Children should see a friendly face on the front of this toy rover's head, clear from across a table. The plate stands upright between two side walls 38 mm apart. Each wall is 2 mm thick and has an upright slot, 9.95 × 2 mm; the point midway between the slots is the datum. The roof's underside is 9 mm above it, and below there is room for 10 mm. Other screws already hold the walls together. The plate carries nothing but a finger's poke, and 20,000 are needed each year.

With almost no load, the face itself decides this piece. It is cut right through 2 mm plywood by the laser that cuts the outline, so it needs no print or paint and shows as dark openings.

The plate is 38 × 18 mm and reaches up to the roof. The eyes are ovals of 11 × 7.5 mm, 10 mm to each side and 2 mm above the middle, which leaves 9 mm between them and 3.5 mm to the plate's ends. The mouth is a half-round 8 mm wide with its flat side up, 3.5 mm below the middle. The narrowest wood is the 1.5 mm under it.

One 10 mm tab on each end presses into a wall. The tabs are plain, without screws, because the walls can't spread.

The part in FreeCAD (millimetres):

```python
"""Face plate, drawn lying flat: y points up on the rover, and the datum is at mid-thickness, 1 mm above the origin."""

import FreeCAD as App
import Part
from FreeCAD import Vector

SIDES = (-1, 1)
PLY = 2  # set to the measured thickness of each batch: the slots follow it
TAB = 10
TAB_LEAD_IN = 0.3
HEAD_W = 38
FACE_H = 18
EYE_W, EYE_H, EYE_X, EYE_UP = 11, 7.5, 10, 2
MOUTH_D, MOUTH_DOWN = 8, 3.5
UP = Vector(0, 0, PLY)


def make_tab(at, heading, width):
    """Makes a tab. It stands on the edge at `at` and points to `heading`, in degrees from +x."""
    half, end = width / 2, PLY
    points = [(half, 0), (half, end - TAB_LEAD_IN), (half - TAB_LEAD_IN, end), (TAB_LEAD_IN - half, end),
              (-half, end - TAB_LEAD_IN), (-half, 0), (half, 0)]
    tab = Part.Face(Part.makePolygon([Vector(x, y, 0) for x, y in points])).extrude(UP)
    tab.Placement = App.Placement(at, App.Rotation(Vector(0, 0, 1), heading - 90))
    return tab


plate = Part.makeBox(HEAD_W, FACE_H, PLY, Vector(-HEAD_W / 2, -FACE_H / 2, 0))
tabs = [make_tab(Vector(s * HEAD_W / 2, 0, 0), 90 - s * 90, TAB) for s in SIDES]
face = plate.fuse(tabs).removeSplitter()

for s in SIDES:
    eye = Part.Ellipse(Vector(s * EYE_X, EYE_UP, 0), EYE_W / 2, EYE_H / 2)
    face = face.cut(Part.Face(Part.Wire(eye.toShape())).extrude(UP))

left = Vector(-MOUTH_D / 2, -MOUTH_DOWN, 0)
right = Vector(MOUTH_D / 2, -MOUTH_DOWN, 0)
smile = Part.Arc(left, Vector(0, -MOUTH_DOWN - MOUTH_D / 2, 0), right)
mouth = Part.Wire([smile.toShape(), Part.LineSegment(right, left).toShape()])
face = face.cut(Part.Face(mouth).extrude(UP))

result = face
Part.show(result)
```
